Between condenser and evaporator of a small R290 cooling circuit, liquid must be throttled by a fixed restriction. The compressor takes 120 W. Datum: the filter drier's upright axis, with its lower end as z 0; mm.
- Drier: 76 long, 19 diameter from z 16 to z 60, narrower at the ends. Its lower end has a socket of 2.06 bore, 7 deep.
- Evaporator joint: a socket of 2.06 bore at (−34,−63.2), entered from below; the part ends at z −1.
- Floor of the machine at z −34.
- Both ends are brazed.
- Pressure up to 28 bar. The machine vibrates, so long free spans are to be avoided.
- The restriction will be trimmed on a test rig, so it must be easy to adjust.
- One per machine, 3,000 a year.

A long, narrow tube is the simplest fixed throttle, and cutting it to length trims it. I start with a bore of 0.6 mm and about 1 m of length, to be settled on the rig.

The outside is 2 mm, to suit both sockets, so the wall is 0.7 mm. At 28 bar it sees under 4 MPa. Soft copper bends by hand tools and brazes to its neighbours.

A metre of thin tube can't hang free in a machine that shakes. Eleven turns, wound close round the drier, take up about 730 mm of it. At 4 mm a turn they rise 44 mm and just cover the drier's full-width part. A change of length then means a turn more or less.

From the drier's lower socket the tube turns up to the first winding. From the last it runs down and across at z −24, clear of the floor, and up into the evaporator's joint. Its bends have 8 mm radius, four diameters, so the bore stays open.

The span between the last winding and the evaporator's joint needs a hold. With the downward leg out at x 22 and untied, about 190 mm of tube would hang free there, where shaking can crack it and let propane out. So the leg runs down at x 9, 1.3 mm clear of the windings, and after brazing a cable tie at z 20 draws it in and binds it to them and the drier. That leaves about 120 mm free.

CAD program (FreeCAD, mm):

```python
"""Capillary, drawn in the machine's coordinates: the brief's datum, the drier's lower end, lies at DRIER_AT."""

import FreeCAD as App
import Part
from FreeCAD import Vector
import math

BOWL_R = 93
BOWL_T = 0.8
LINE_D = 6
CAPILLARY_D = 2
SOCKET = 7
DRIER_AT = Vector(58, 160, 74)
DRIER_D = 19
COIL_R = BOWL_R + BOWL_T + LINE_D / 2 + 0.03
COIL_IN = (24, COIL_R)
JOINT_Z = 74
WIND = DRIER_AT + Vector(0, -(DRIER_D + CAPILLARY_D) / 2 - 0.05, 16)  # from here the capillary is wound round the drier
CAPILLARY = dict(d=CAPILLARY_D, wall=0.7, radius=8,
                 lead=[DRIER_AT + Vector(0, 0, SOCKET), Vector(DRIER_AT.x, DRIER_AT.y, 60),
                       *[WIND + Vector(x, 0, z) for x, z in ((-22, -30), (-22, 0), (0, 0))]],
                 coil=(DRIER_AT, Vector(0, 0, 1), 11 * 360, 44, 44),
                 tail=[*[WIND + Vector(9, 0, z) for z in (44, -40)], Vector(*COIL_IN, 50), Vector(*COIL_IN, JOINT_Z - 1)])  # runs down close beside the windings, to be tied to them


def coil_points(start, centre, direction, degrees, rise, arcs):
    return [centre + App.Rotation(direction, degrees * k / arcs).multVec(start - centre) + direction * (rise * k / arcs)
            for k in range(arcs + 1)]


def tangent_arc(a, b, heading):
    """Arc from a to b that leaves a along the unit vector heading."""
    chord = (b - a).normalize()
    middle = a + (heading + chord) * ((b - a).Length / 2 / (1 + heading.dot(chord)))
    return Part.Arc(a, middle, b).toShape()


def fillet_polyline(points, radius):
    """Edges of a polyline with rounded corners."""
    edges, start = [], points[0]
    for before, corner, after in zip(points, points[1:], points[2:]):
        u, v = (corner - before).normalize(), (after - corner).normalize()
        setback = radius * math.tan(u.getAngle(v) / 2)
        a, b = corner - u * setback, corner + v * setback
        edges += [Part.LineSegment(start, a).toShape(), tangent_arc(a, b, u)]
        start = b
    return edges + [Part.LineSegment(start, points[-1]).toShape()]


def routed(d, wall, radius, lead, coil, tail):
    """Tube along a route."""
    edges = fillet_polyline(lead, radius)
    points, heading = coil_points(lead[-1], *coil), (lead[-1] - lead[-2]).normalize()
    for a, b in zip(points, points[1:]):
        edges.append(tangent_arc(a, b, heading))
        chord = (b - a).normalize()
        heading = chord * (2 * heading.dot(chord)) - heading  # direction at the end of the arc
    edges += fillet_polyline([points[-1], *tail], radius)
    path = Part.Wire(edges)

    def swept(r):
        profile = Part.Wire(Part.Circle(lead[0], lead[1] - lead[0], r).toShape())
        return path.makePipeShell([profile], True, False)

    return swept(d / 2).cut(swept(d / 2 - wall))


result = routed(**CAPILLARY)
Part.show(result)
```
